Design the housing that joins a servo motor to its gearhead. Zero is the motor's face, forward positive; all sizes are in mm.

- Motor: pilot 50 × 3; four M5 screws on a 70 circle at 45°, reaching 10 in. Anaerobic sealant closes this joint.
- Clamp collar: Ø30, from 3.5 to 11. Its M3 screw lies 11.5 off the axis at 7.25, parallel to 0°, and needs a key from outside, then a plug for a 7 hole.
- Input shaft: seal 24 × 37 × 5 at 12; bearing 25 × 37 × 7 at 19.2, with a circlip ahead in the housing, and one 1.2 thick behind on the shaft, which needs Ø34.2 as it goes on from the motor's side.
- Planets: sweep Ø59, back to 30.4.
- Ring gear: Ø64 barrel from 33.5; flange face at 39, with a 1.5 O-ring and a 3 dowel at 135° on a 75 circle, standing out 3.5.
- Case: Ø89, bore 85, rear edge at 35; M5 threads on the 75 circle at 0° and every 90°, starting at 42.

It carries 1.91 N m and a 1.1 kg motor, in splashing coolant. 3,000 a year.

Almost every feature is round, so the adapter is turned from a sawn slug of 6061-T6, then drilled, tapped and painted. The loads are small; the seats decide the shape.

The bearing's bore and the ring gear's 64 mm bore both open forward, so they can be turned together and stay in line. A rib of 34.4 mm bore parts the bearing from the seal, which goes in from the motor's side. A 42 mm room leaves the clamp collar free to turn.

The body ends at 34.9 mm, 0.1 mm short of the case. The spigot therefore clamps the ring gear's flange before the outer seam can shut. It fits the case loosely, since the ring gear does the centring. A step at the front of the 64 mm bore takes the O-ring.

The M5 screws into the case sit in 9 mm counterbores, 15.5 mm deep, with 2.5 mm of wall outside them. A 7 mm side hole, widened to 10 mm for the plug's head, leads to the clamp screw.

The model, in build123d:

```python
"""Adapter. z = 0 is the motor's face, forward positive; CASE_REAR and the names that end in _AT count from the gearhead's mounting face, 54 further forward."""

import math
from build123d import *

class R(float):
    """Marks a corner of a section as rounded to this radius; a plain number there is a chamfer."""


CORE = {2: 1.6, 2.5: 2.05, 3: 2.5, 4: 3.3, 5: 4.2, 6: 5.0}
CLEAR = {2: 2.4, 2.5: 2.9, 3: 3.4, 4: 4.5, 5: 5.5, 6: 6.6, 8: 9.0}
BORE_CLIP = {37: (1.5, 39, 5.4, 3.6, 2.5, 7)}  # DIN 472: thick, groove, lug, back, hole, gap
CLIP_PLAY = 0.1
INPUT_BEARING = (25, 37, 7)  # 6805
INPUT_SEAL = (24, 37, 5)
CORD_DEPTH = 1.2
BODY_D, CASE_REAR = 89, -19
RING_SEAT = 85
RING_AT = -12
RING_OD = 64
RING_CORD_D, RING_CORD_L = RING_OD + 2 * CORD_DEPTH, 2.2  # the step for the O-ring behind the ring gear's flange
JOINT_SCREW = 5
JOINT_CIRCLE = 75
JOINT_SCREW_AT = -38.5
JOINT_SINK_D = 9
DOWEL_ANGLE = 135
DOWEL_IN = 5.5
DOWEL_SLIP = 3.1
RING_FLANGE_T = 3
MOTOR_AT = -54
MOTOR_PILOT = 50
MOTOR_PILOT_L = 3
MOTOR_CIRCLE = 70
MOTOR_SCREW = 5
MOTOR_THREAD, MOTOR_DRILL = 11.5, 13.5
ADAPTER_L, ADAPTER_BODY = RING_AT - RING_FLANGE_T - MOTOR_AT, CASE_REAR - MOTOR_AT - 0.1  # the spigot clamps the ring gear before the seam shuts
ADAPTER_SPIGOT = RING_SEAT - 0.07  # H7/f7
INPUT_SEAL_Z, INPUT_BEARING_Z, ADAPTER_FLOOR, CLAMP_ROOM, ADAPTER_RIB = 12, 19.2, 29.8, 42, 34.4
INPUT_CLIP_Z = INPUT_BEARING_Z + INPUT_BEARING[2]
ADAPTER_OUTSIDE = [(BODY_D, 0, 0.6), (BODY_D, ADAPTER_BODY, 0.3), (ADAPTER_SPIGOT, ADAPTER_BODY), (ADAPTER_SPIGOT, ADAPTER_L, 0.4)]


def bore_groove(d, z):
    """Corners of a circlip groove that starts at z in a bore of d."""
    thick, groove = BORE_CLIP[d][:2]
    return [(d, z), (groove, z), (groove, z + thick + CLIP_PLAY), (d, z + thick + CLIP_PLAY)]


ADAPTER_INSIDE = [(MOTOR_PILOT, 0, 0.6), (MOTOR_PILOT, MOTOR_PILOT_L + 0.5), (CLAMP_ROOM, MOTOR_PILOT_L + 0.5, 0.5), (CLAMP_ROOM, INPUT_SEAL_Z - 0.5),
                  (INPUT_SEAL[1], INPUT_SEAL_Z - 0.5, 0.5), (INPUT_SEAL[1], INPUT_SEAL_Z + INPUT_SEAL[2]), (ADAPTER_RIB, INPUT_SEAL_Z + INPUT_SEAL[2]),
                  (ADAPTER_RIB, INPUT_BEARING_Z), (INPUT_BEARING[1], INPUT_BEARING_Z), *bore_groove(INPUT_BEARING[1], INPUT_CLIP_Z),
                  (INPUT_BEARING[1], ADAPTER_FLOOR, 0.4), (RING_OD, ADAPTER_FLOOR, R(1.2)), (RING_OD, ADAPTER_L - RING_CORD_L, 0.3),
                  (RING_CORD_D, ADAPTER_L - RING_CORD_L), (RING_CORD_D, ADAPTER_L, 0.3)]
ACCESS_D, ACCESS_SINK_D, ACCESS_SEAT = 7, 10, 40  # the key's way to the clamp screw, from +x
SLEEVE_Z = MOTOR_PILOT_L + 0.5  # the input shaft's rear end, from the motor's face
COLLET_L = 7.5
CLAMP_Y = 11.5
CLAMP_Z = SLEEVE_Z + COLLET_L / 2
DOWN = (Align.CENTER, Align.CENTER, Align.MAX)


def polar(r, angle):
    return r * math.cos(math.radians(angle)), r * math.sin(math.radians(angle))


def half_section(outside, inside=()):
    """The face that is revolved about z to give a turned piece."""
    corners = [*outside, *reversed(inside or [(0, outside[0][1]), (0, outside[-1][1])])]
    with BuildSketch(Plane.XZ) as section:
        Polygon(*[(d / 2, z) for d, z, *_ in corners], align=None)
        for d, z, *edge in corners:
            for size in edge:
                corner = section.vertices().sort_by_distance((d / 2, z, 0))[0]
                fillet(corner, size) if isinstance(size, R) else chamfer(corner, size)
    return section.sketch


def sink(d, depth, lead_in=0):
    """A flat-bottomed hole down from each current location."""
    Cylinder(d / 2, depth, align=DOWN, mode=Mode.SUBTRACT)
    if lead_in:
        Cone(d / 2, d / 2 + lead_in, lead_in, align=DOWN, mode=Mode.SUBTRACT)


def tapped(size, thread, drill):
    """A blind tapped hole down from each current location."""
    sink(CORE[size], drill)
    sink(size, thread, 0.2)


def bolt_circle(d, count, start, z, from_below=False):
    """Places on a circle at z, with their z axes out of the face: up, or down for a face that looks toward -z."""
    return [Pos(*polar(d / 2, start + 360 * k / count), z) * Rot(180 * from_below, 0, 0) for k in range(count)]


with BuildPart() as adapter:
    revolve(half_section(ADAPTER_OUTSIDE, ADAPTER_INSIDE), Axis.Z)
    with Locations(*bolt_circle(JOINT_CIRCLE, 4, 0, 0, True)):
        sink(CLEAR[JOINT_SCREW], ADAPTER_L)
        sink(JOINT_SINK_D, JOINT_SCREW_AT - MOTOR_AT)
    with Locations(*bolt_circle(MOTOR_CIRCLE, 4, 45, 0, True)):
        tapped(MOTOR_SCREW, MOTOR_THREAD, MOTOR_DRILL)
    with Locations(*bolt_circle(JOINT_CIRCLE, 1, DOWEL_ANGLE, ADAPTER_L)):
        sink(DOWEL_SLIP, DOWEL_IN, 0.3)
    with Locations(Location((BODY_D / 2, CLAMP_Y, CLAMP_Z), (0, 90, 0))):
        sink(ACCESS_D, BODY_D / 2)
        sink(ACCESS_SINK_D, BODY_D / 2 - ACCESS_SEAT)

result = adapter.part
```
